Padding between a hip exoskeleton's waist belt and the wearer's right side. X runs forward round the waist from the rear edge of the padded zone, Y up from the belt's datum line.
- The waist is round here, with a radius of about 63 mm for the slimmest wearer.
- The belt ends in a wing, X 5 to 49, Y -16 to 43, sewn on the outside.
- A 25 mm front strap is sewn on from X 90 forward, centred at Y 22.
- A shoulder-strap tab, 38 mm wide, is sewn on at X 22, from Y 44 upward.
- A metal hip plate sits outside, centred near X 44, Y -45. It is about 50 mm high and up to 52 mm wide at its top.
- Binding tape is folded round the whole edge and sewn on; it reaches 4 mm in on each face.
- Strap pull: about 100 N at peak. Sweat, long wear. 300 a year.

Besides the tape, three things are sewn to this pad and a metal plate presses on it, so its outline follows from them. It is 106 mm long, which gives the front strap 16 mm of seam from X 90. The top edge rises from Y 53 to 60, so the shoulder tab overlaps it by about 12 mm.

Below the belt, a tongue runs down to a rounded tip at about Y -71, X 39. It puts padding behind most of the hip plate. In front of it the lower edge climbs in steps to Y 4, which leaves the groin free when the wearer sits.

Padded fabric, 5 mm thick, bends round a 65 mm radius by itself, so the pad is cut flat. Die-cutting handles this uneven outline in one stroke, and at 300 a year a simple steel-rule die is all it needs. Corners are rounded to 5 mm, so that edge tape can be led round them.

The part in FreeCAD (millimetres):

```python
"""Side pad right."""

import math

import FreeCAD as App
import Part
from FreeCAD import Vector

BELT_R = 68
SIDE_PAD_T = 5
SIDE_PAD_SWEEP = 94
SIDE_PAD = [(0, -20), (40, -76), (56, -42), (78, -14), (106, 4), (106, 55), (52, 60), (0, 53)]


def outline(points, radius):
    """A polygon, with its corners rounded."""
    corners = []
    for k, point in enumerate(points):
        corner = Vector(*point)
        back = (Vector(*points[k - 1]) - corner).normalize()
        ahead = (Vector(*points[(k + 1) % len(points)]) - corner).normalize()
        half = back.getAngle(ahead) / 2
        reach = radius / math.tan(half)
        middle = corner + (back + ahead).normalize() * (radius / math.sin(half) - radius)
        corners.append((corner + back * reach, middle, corner + ahead * reach))

    curves = []
    for k, (start, middle, end) in enumerate(corners):
        curves.append(Part.Arc(start, middle, end).toShape().Curve.trim(0, 1) if False else Part.Arc(start, middle, end))
        curves.append(Part.LineSegment(end, corners[(k + 1) % len(corners)][0]))
    return curves


def curved(curves, thickness, radius, sweep):
    """A flat that starts at x = 0, rolled down about the Y axis, with its middle on top."""
    # The radial walls run between two level planes, one below and one above the sheet
    low, high = 40, 70
    steps = [k / 16 for k in range(17)]
    bottom, top, walls = [], [], []
    for curve in curves:
        first, last = curve.FirstParameter, curve.LastParameter
        points = [curve.value(first + (last - first) * s) for s in steps]
        slopes = [(math.tan(p.x / radius - math.radians(sweep) / 2), p.y) for p in points]
        lower = [Vector(low * slope, y, low) for slope, y in slopes]
        upper = [Vector(high * slope, y, high) for slope, y in slopes]
        if isinstance(curve, Part.LineSegment) and abs(points[0].x - points[-1].x) < 1e-7:
            bottom.append(Part.LineSegment(lower[0], lower[-1]).toShape())
            top.append(Part.LineSegment(upper[0], upper[-1]).toShape())
            walls.append(Part.Face(Part.makePolygon([lower[0], lower[-1], upper[-1], upper[0], lower[0]])))
        else:
            for side, edges in ((lower, bottom), (upper, top)):
                spline = Part.BSplineCurve()
                spline.interpolate(Points=side, Parameters=steps)
                edges.append(spline.toShape())
            walls.append(Part.makeRuledSurface(bottom[-1], top[-1]))

    caps = [Part.Face(Part.Wire(bottom)), Part.Face(Part.Wire(top))]
    block = Part.makeSolid(Part.makeShell(walls + caps))

    start, along = Vector(0, -100, 0), Vector(0, 1, 0)
    drum = Part.makeCylinder(radius + thickness / 2, 200, start, along)
    drum = drum.cut(Part.makeCylinder(radius - thickness / 2, 200, start, along))
    return drum.common(block).Solids[0]


def flat_side_pad():
    return outline(SIDE_PAD, 5)


def make_side_pad_right():
    radius = BELT_R - SIDE_PAD_T / 2
    pad = curved(flat_side_pad(), SIDE_PAD_T, radius, SIDE_PAD_SWEEP)
    place = App.Placement(Vector(0, 0, -radius), App.Rotation(Vector(0, 1, 0), SIDE_PAD_SWEEP / 2))
    return pad.transformed(place.toMatrix())


result = make_side_pad_right()
Part.show(result)
```
